This part closes a robot's outer arm from above; the datum is the elbow axis and the flat rim, whose land has a round tail of 60.9 mm radius centred 2 mm forward and a round nose of 48.4 mm radius centred 280 mm forward. Inside, motors rise to 63 mm at the axis, 121 mm at 92 forward and 78 mm at 148 forward, and a steel panel with its top face at 147.5 mm carries sockets and a conduit from 81 forward to 23 behind, ±23, and M4 threads at 88 forward, ±28, and 34 behind, ±14. A tool shaft with a 42 mm collar slides up and down 275 mm forward, above a rotating nut that ends at 39.5 mm; no finger may reach its belts. M4 threads in the rim lie 240.5 forward, ±47.5, and 20.5 behind, ±48.5; 1,500 are needed a year.

The panel fixes the height: the cover is 150 mm tall and its 2.5 mm top lies on the panel, with a 108 by 54 mm window for sockets and conduit. Forward of the tall motor the roof falls at 22°, since less height is needed there.

At the shaft a 50 mm tube stands up to 128 mm. It runs on inside to 38 mm, just past the nut's end, so a finger in the tube meets the nut and not a belt. Its bore is 45 mm at the top, 1.5 mm clear of the collar all round, and widens downward.

ABS suits a light cover without load, and the volume carries a mould. Walls lean in by 2.5° and everything opens downward, so the part comes off one core. The rim screws stand in four open flutes of 10 mm radius with 3 mm floors, where a driver reaches them from above. For service the cover lifts over the shaft, but it stays threaded on the conduit.

The model, in CadQuery:

```python
"""Main cover."""

import cadquery as cq
from math import asin, cos, degrees, radians, sin, tan


def slope(angle):
    return tan(radians(angle))


def polar(radius, angle, centre=(0, 0)):
    return (centre[0] + radius * cos(radians(angle)), centre[1] + radius * sin(radians(angle)))


def both_sides(*points):
    return [(x, side * y) for x, y in points for side in (1, -1)]


OUTER_LENGTH = 275
QUILL_AT = (-OUTER_LENGTH, 0)
CLEAR = {3: 3.4, 4: 4.5, 5: 5.5, 8: 9}
NOSE_AT, NOSE_RADIUS, WAIST_AT, TAIL_AT, FRAME_HALF = -280, 54, -127, -2, 66.5
COVER_WALL, COVER_INSET, COVER_DRAFT, COVER_HEIGHT, COVER_EDGE, COVER_FOOT = 2.5, 7.5, 2.5, 150, 3, 3
BROW_AT, BROW_ANGLE, BROW_RADIUS = -120, 22, 50
SHOULDER_HALF, SHOULDER_ANGLE, SHOULDER_RADIUS = 38, 38, 30
FLUTES, FLUTE_RADIUS, FLUTE_DRAFT, FLUTE_EDGE = both_sides((-240.5, 48.5), (21, 50)), 10, 1.5, 5
COVER_SCREWS = both_sides((-240.5, 47.5), (20.5, 48.5))
TUBE_D, TUBE_TOP, TUBE_DRAFT, TUBE_BLEND = 50, 128, 0.5, 2
SKIRT_FOOT = 38  # the tube runs on inside, and keeps fingers from the belts
WINDOW_FROM, WINDOW_TO, WINDOW_HALF = -82, 26, 27
PANEL_SCREWS = both_sides((-88, 28), (34, 14))


def rod(d, z0, z1, at):
    return cq.Workplane("XY", origin=(0, 0, z0)).pushPoints(at).circle(d / 2).extrude(z1 - z0)


def cone(d0, d1, z0, z1, at):
    solid = cq.Solid.makeCone(d0 / 2, d1 / 2, z1 - z0)
    return cq.Workplane("XY", origin=(0, 0, z0)).pushPoints(at).eachpoint(lambda place: solid.moved(place), True)


def creases(body, low, high):
    """The sharp edges of a part whose steeper-facing neighbour looks up by between low and high (the z of its normal)."""
    part = body.val()

    def is_crease(edge):
        faces = edge.ancestors(part, "Face").Faces()
        if len(faces) != 2:
            return False
        a, b = [face.normalAt(edge.positionAt(0.5)).normalized() for face in faces]
        return a.dot(b) < 0.999 and min(a.z, b.z) > -0.5 and low < max(a.z, b.z) <= high

    return body.edges().filter(is_crease)


def free_form(body):
    """The part with its drafted round faces as free-form surfaces."""
    faces = [
        face.transformGeometry(cq.Matrix()) if face.geomType() == "CONE" else face
        for face in body.val().Faces()
    ]
    return cq.Workplane(obj=cq.Solid.makeSolid(cq.Shell.makeShell(faces)))


def frame_plan(inset=0):
    """A round nose that sweeps into straight sides, and a round tail."""
    gap, run = FRAME_HALF - NOSE_RADIUS, WAIST_AT - NOSE_AT
    sweep = (run**2 / gap + FRAME_HALF + NOSE_RADIUS) / 2
    lean = degrees(asin(run / (sweep - NOSE_RADIUS)))
    half, nose = FRAME_HALF - inset, NOSE_RADIUS - inset
    return (
        cq.Workplane("XY")
        .moveTo(TAIL_AT, -half)
        .threePointArc((TAIL_AT + half, 0), (TAIL_AT, half))
        .lineTo(WAIST_AT, half)
        .tangentArcPoint(polar(nose, 90 + lean, (NOSE_AT, 0)), relative=False)
        .threePointArc((NOSE_AT - nose, 0), polar(nose, -90 - lean, (NOSE_AT, 0)))
        .tangentArcPoint((WAIST_AT, -half), relative=False)
        .close()
    )


def cover_profile(wall):
    """Seen from the side: flat on top, and falling to the nose."""
    top, brow, nose = COVER_HEIGHT - wall, BROW_AT + wall * slope(BROW_ANGLE / 2), NOSE_AT - 2 * NOSE_RADIUS
    reach = (BROW_RADIUS - wall) * slope(BROW_ANGLE / 2)
    return (
        cq.Workplane("XZ", origin=(0, 2 * FRAME_HALF, 0))
        .moveTo(nose, -1)
        .lineTo(2 * FRAME_HALF, -1)
        .lineTo(2 * FRAME_HALF, top)
        .lineTo(brow + reach, top)
        .tangentArcPoint(polar(reach, 180 + BROW_ANGLE, (brow, top)), relative=False)
        .lineTo(nose, top - (brow - nose) * slope(BROW_ANGLE))
        .close()
        .extrude(4 * FRAME_HALF)
    )


def cover_section(wall):
    """Seen from the nose: the sides lean in toward the top."""
    half = SHOULDER_HALF - wall / cos(radians(SHOULDER_ANGLE))
    side = [(half + (COVER_HEIGHT - z) * slope(SHOULDER_ANGLE), z) for z in (-1, COVER_HEIGHT + 10)]
    return (
        cq.Workplane("YZ", origin=(-2 * OUTER_LENGTH, 0, 0))
        .polyline(side + [(-y, z) for y, z in side[::-1]])
        .close()
        .extrude(4 * OUTER_LENGTH)
    )


def cover_body(wall=0):
    """The cover's outside, or with a wall the room in it."""
    tube, flute, top = TUBE_D - 2 * wall, 2 * (FLUTE_RADIUS + wall), COVER_HEIGHT + 2
    body = (
        frame_plan(COVER_INSET + wall)
        .extrude(top, taper=COVER_DRAFT)
        .intersect(cover_profile(wall))
        .intersect(cover_section(wall))
    )
    body = creases(body, 0, 0.7).fillet(SHOULDER_RADIUS - wall)
    body = body.cut(cone(flute, flute + 2 * top * slope(FLUTE_DRAFT), 0, top, FLUTES))
    body = creases(body, -0.5, 0.7).fillet(FLUTE_EDGE - wall)
    body = creases(body, 0.8, 1).fillet(max(COVER_EDGE - wall, 1))
    body = free_form(body)
    if wall:
        skirt = TUBE_D + 0.2
        body = body.cut(
            cone(skirt, skirt + 2 * (TUBE_TOP - SKIRT_FOOT) * slope(TUBE_DRAFT), SKIRT_FOOT, TUBE_TOP, [QUILL_AT])
        )
    body = body.union(cone(tube + 2 * TUBE_TOP * slope(TUBE_DRAFT), tube, 0, TUBE_TOP, [QUILL_AT]))
    if not wall:
        body = creases(body, 0.8, 0.99).fillet(TUBE_BLEND)
        body = body.union(frame_plan(COVER_INSET + 0.2).extrude(COVER_FOOT, taper=COVER_DRAFT))  # the flutes' floors
    return body


def cover_window():
    return (
        cq.Workplane("XY", origin=((WINDOW_FROM + WINDOW_TO) / 2, 0, COVER_HEIGHT - COVER_WALL))
        .rect(WINDOW_TO - WINDOW_FROM, 2 * WINDOW_HALF)
        .extrude(COVER_WALL)
        .edges("|Z")
        .fillet(4)
    )


# Window and screw holes, which the cavity's steel forms.
result = (
    cover_body()
    .cut(cover_body(COVER_WALL))
    .cut(cover_window())
    .cut(rod(CLEAR[4], COVER_HEIGHT - COVER_WALL, COVER_HEIGHT, PANEL_SCREWS))
    .cut(rod(CLEAR[4] + 0.5, 0, COVER_FOOT, COVER_SCREWS))
)
```
